A winch's holding brake squeezes a cast-iron stator between two steel discs. Each disc needs a friction lining, so 8,000 a year.

Both discs are 46 mm across. The stator's end face runs from 24 to 46.9 mm, with 0.5 mm chamfers. Everything is centred on one shaft.

Ramps supply the clamping force, up to 1.8 kN. For the brake to lock itself, each lining must give at least 6.5 mm of friction arm (friction times effective radius), which is what the ramps need if they run dry. The stator can reach 190 °C after a long lowering. The mechanism can take up 1.4 mm of wear in all, shared by the two linings. Some grease vapour is about, but no water.

Friction arm decides the shape. I use a moulded phenolic friction compound with a friction of at least 0.35 up to 250 °C, which leaves 60 K in hand.

The lining takes the disc's full 46 mm. If it also covered the stator's face down to the chamfer at 25 mm, its effective radius would be 18.2 mm and the arm 6.4 mm, just short. Opening the bore to 32 mm moves the contact outward: 19.7 x 0.35 = 6.9 mm.

The ring still has 858 mm² of face, so 1.8 kN presses it with only 2.1 MPa.

At 1.5 mm thick it can lose its 0.7 mm share of the wear and keep 0.8 mm. A flat ring with no holes moulds simply, and a hot-cured phenolic bond holds it to the disc. Rivets would need heads sunk into a lining too thin for them.

The model, in CadQuery:

```python
"""Lining."""

import cadquery as cq

DISC_D = 46
LINING_T = 1.5
LINING_BORE = 32

result = (
    cq.Workplane("XY")
    .circle(DISC_D / 2)
    .circle(LINING_BORE / 2)
    .extrude(LINING_T)
)
```
